This is the sacrificial pin of a robot's shoulder stop. It swings with the arm and meets a fixed steel face if control is lost.

- Held in a steel block 25 mm thick with a 20 mm bore, 72 mm from the shoulder axis. It goes in from above.
- Below the block it is free for 20 mm, then overlaps the fixed stop by 18 mm.
- An elastic sleeve is pushed over the part below the block.
- The drive's peak of 395 N·m against the stop must leave it straight.
- A full-speed crash brings 124 J. The pin may be spoilt, but must not break off or drop out.
- An inductive sensor, 1 mm below its tip, detects it in normal use.
- Replaced together with its block. 300 a year plus spares.

395 N·m at 72 mm is 5.5 kN. It acts at the middle of the struck length, 20 + 9 = 29 mm from the block, so a 20 mm pin sees about 200 MPa. S355 stays straight at that. A 16 mm pin would see nearly 400 MPa and begin to yield under the drive alone.

In the crash I want bending, so the steel is left soft. A hardened pin could snap, and would pass a higher force to the gear. The steel is also magnetic, which gives an inductive sensor its full range.

It is turned from bar in one piece, 66 mm long, and blackened. The shank is 0.04 mm over size for a press fit. A head 24 mm across and 3 mm high sets the depth and keeps the pin from dropping through. The tip tapers by 0.5 mm over 1.5, to lead it into the bore and the sleeve.

The model, in FreeCAD:

```python
"""Shoulder dog. Pressed through its holder, up to its head; its tip trips the origin sensor.
Drawn tip up, with the head's seating face on z = 0; in the robot it hangs tip down."""

import FreeCAD as App
import Part
from FreeCAD import Vector

SHOULDER_PIN = {"d": 20, "seat": 25, "free": 20, "struck": 18}
PIN_PRESS = 0.04
PIN_HEAD = (24, 3)


def turned(corners):
    """Revolves the half section (r, z) about Z."""
    points = [Vector(r, 0, z) for r, z in corners]
    face = Part.Face(Part.makePolygon(points + points[:1]))
    return face.revolve(Vector(0, 0, 0), Vector(0, 0, 1), 360)


def pin_long(pin):
    return pin["seat"] + pin["free"] + pin["struck"]


def pin_section(pin):
    """From the struck end, which has a lead-in, to the seated end on z = 0."""
    r, tip = (pin["d"] + PIN_PRESS) / 2, pin_long(pin)
    return [(r - 0.5, tip), (r, tip - 1.5), (r, 0)]


r, high = PIN_HEAD[0] / 2, PIN_HEAD[1]
dog = turned([(0, pin_long(SHOULDER_PIN)), *pin_section(SHOULDER_PIN), (r, 0), (r, -high), (0, -high)])

result = dog
Part.show(result)
```
